A rover's battery slides in and out from behind on this drawer. Datum: under the battery's middle, on the lower face of the runners' grooves; y to the rear, z up, mm.
- Battery: 175 wide, 260 long, 130 high, 6.5 kg, lower long edges rounded to 8, edges round both ends chamfered 2.
- Runners: inner faces at x ±88, grooves 6 deep and 3 high, from y −122 to 178. Their rear ends may serve as a stop.
- Door: inner face at y 225.6. It must keep the drawer from rattling through a foam pad, 46 × 40, 4 thick, squeezed to 3.
- Hold-down strap: two M5 studs up at x ±13, y 150.5, and two forward at x ±13, 30 above the battery's underside.
- Way out: doorway 200 wide, sill 1 below the datum.
- Bumps of 3 g; dust. Make 12 a year.

The grooves fix the plate: 2.5 mm 5052 in a 3 mm groove, and 187 mm wide between groove bottoms 188 mm apart. Each edge engages 5.5 mm. The front corners are chamfered so that they find the grooves.

Behind the runners the plate widens to 194 mm. These shoulders stop on the runners' ends, and still pass the doorway with 3 mm a side. An 80 mm wide lip at the rear ends 3 mm short of the door, so the pad is squeezed and holds the drawer forward. A matching wall at the front locates the battery and takes the strap's studs.

Laser cutting and two bends make it all, and two 56 × 220 mm windows save about 165 g. The battery then rests partly on a front strip 15.5 mm wide. At 3 g a quarter of the battery's load, 48 N, acts 11 mm from the groove: 530 N mm on 16 mm³, or 33 MPa. The sheet yields at 193 MPa.

The part in CadQuery (millimetres):

```python
"""Battery tray. The drawer: its edges run in the runners, its shoulders stop on their ends, and the door presses on its rear lip. The origin is under the battery's middle."""

import cadquery as cq

HALF_L = 290
COVER_T = 2
COVER_PLAY = 0.4  # a side, between the rover's cover and its hull
HULL_T = 2.5
HULL_Y = HALF_L - COVER_T - COVER_PLAY
BATTERY, BATTERY_Y, BATTERY_PLAY = (175, 260, 130), 62, 0.5
TRAY_TAB = (80, 48)
TRAY_SHOULDER = 3.5
TRAY_WINDOW = (56, 220)
TRAY_WINDOW_X = 52
RUNNER = (18, 300, 22)
RUNNER_Y = 90
RUNNER_GROOVE = (6, 3)
RUNNER_X = BATTERY[0] / 2 + BATTERY_PLAY  # inner faces
STRAP_STUD_X = 13
STRAP_STUD_OUT = 20
STRAP_STUD_UP = 30
PAD_SQUEEZED = 3
TRAY_ENDS = (-BATTERY[1] / 2 - BATTERY_PLAY - HULL_T, HULL_Y - PAD_SQUEEZED - BATTERY_Y)  # from the battery's middle


def foot_studs():
    return [(s * STRAP_STUD_X, BATTERY[1] / 2 + BATTERY_PLAY + STRAP_STUD_OUT) for s in (-1, 1)]


(front, rear), relief = TRAY_ENDS, 3 * HULL_T
half, shoulder = RUNNER_X + RUNNER_GROOVE[0] - BATTERY_PLAY, RUNNER_Y + RUNNER[1] / 2 - BATTERY_Y

# bent strip with a tab at each end; the inside radius is the sheet's thickness
tray = (
    cq.Workplane("YZ", origin=(-TRAY_TAB[0] / 2, 0, 0))
    .polyline([
        (front, TRAY_TAB[1]),
        (front, 0),
        (rear, 0),
        (rear, TRAY_TAB[1]),
        (rear - HULL_T, TRAY_TAB[1]),
        (rear - HULL_T, HULL_T),
        (front + HULL_T, HULL_T),
        (front + HULL_T, TRAY_TAB[1]),
    ])
    .close()
    .extrude(TRAY_TAB[0])
    .edges("|X").edges(">>Z[-2]").fillet(HULL_T)
    .edges("|X").edges("<Z").fillet(2 * HULL_T)
    .edges("|Y").edges(">Z").fillet(5)
)

# plate, wider at the shoulders
plate = (
    cq.Workplane("XY", origin=(0, front + relief, 0))
    .box(2 * half, rear - front - 2 * relief, HULL_T, centered=(True, False, False))
    .edges("|Z").edges("<Y").chamfer(4)
)
shoulders = cq.Workplane("XY", origin=(0, shoulder, 0)).box(
    2 * (half + TRAY_SHOULDER), rear - relief - shoulder, HULL_T, centered=(True, False, False)
)
tray = tray.union(plate.union(shoulders))

windows = (
    cq.Workplane("XY")
    .rarray(2 * TRAY_WINDOW_X, 1, 2, 1)
    .rect(*TRAY_WINDOW)
    .extrude(HULL_T)
    .edges("|Z").fillet(8)
)
tray = tray.cut(windows)

# strap stud holes, in the floor and in the front tab
floor_holes = cq.Workplane("XY").pushPoints(foot_studs()).circle(2.5).extrude(HULL_T)
tab_holes = (
    cq.Workplane("XZ", origin=(0, front, 0))
    .pushPoints([(s * STRAP_STUD_X, HULL_T + STRAP_STUD_UP) for s in (-1, 1)])
    .circle(2.5)
    .extrude(-HULL_T)
)

result = tray.cut(floor_holes).cut(tab_holes)
```
